- Leads gas from a chamber flange into the side of an upright, round valve body.
- Datum: the valve body's vertical axis; the tube's axis is horizontal and crosses it.
- Valve body: 240 mm outside, 232 mm bore. The hole in its side is cut to suit the tube.
- A disc of 224 mm diameter slides up and down inside the body, so nothing may stand into the bore.
- Chamber flange: sealing face 200 mm from the datum, with a centring recess 4.5 mm deep that must stay free. Its bore is made to suit.
- Clear bore for gas: 200 mm.
- High vacuum inside, atmosphere outside. The flange may carry a 20 kg test dome.
- Quantity: 120 a year.

Turning a 200 mm bore from solid would make most of the bar into chips. The tube is cut flat from 4 mm sheet of 304, rolled and seam-welded to 208 mm outside.

The wall equals the valve body's own 4 mm, so both edges of that weld melt evenly. Outside pressure isn't the limit: a long tube of this size would collapse only at about 3 MPa, against 0.1.

The flange end is square and stops at 195.5 mm, on the floor of the centring recess. The other end follows the body's 232 mm bore, so it finishes flush and the disc passes freely. That curve leaves the tube 79.5 mm long at top and bottom and about 144 mm at its sides. It is cut in the flat sheet and trimmed flush after rolling.

The part in FreeCAD (millimetres):

```python
"""Port tube.

Its origin is the middle of the flange end, 195.5 mm from the valve body's axis; z runs toward that axis and y is vertical.
"""

import FreeCAD as App
import Part
from FreeCAD import Vector

ISO_RECESS_DEPTH = 4.5
BORE = 200
PORT_Y = 200
SHELL_BORE = 232
SHELL_LENGTH = 244
PORT_TUBE_OUTSIDE = 208
PORT_TUBE_LENGTH = PORT_Y - ISO_RECESS_DEPTH

piece = Part.makeCylinder(PORT_TUBE_OUTSIDE / 2, PORT_TUBE_LENGTH)
piece = piece.cut(Part.makeCylinder(BORE / 2, PORT_TUBE_LENGTH + 2, Vector(0, 0, -1)))
piece = piece.cut(
    Part.makeCylinder(
        SHELL_BORE / 2,
        2 * SHELL_LENGTH,
        Vector(0, -SHELL_LENGTH, PORT_TUBE_LENGTH),
        Vector(0, 1, 0),
    )
)

result = piece
Part.show(result)
```
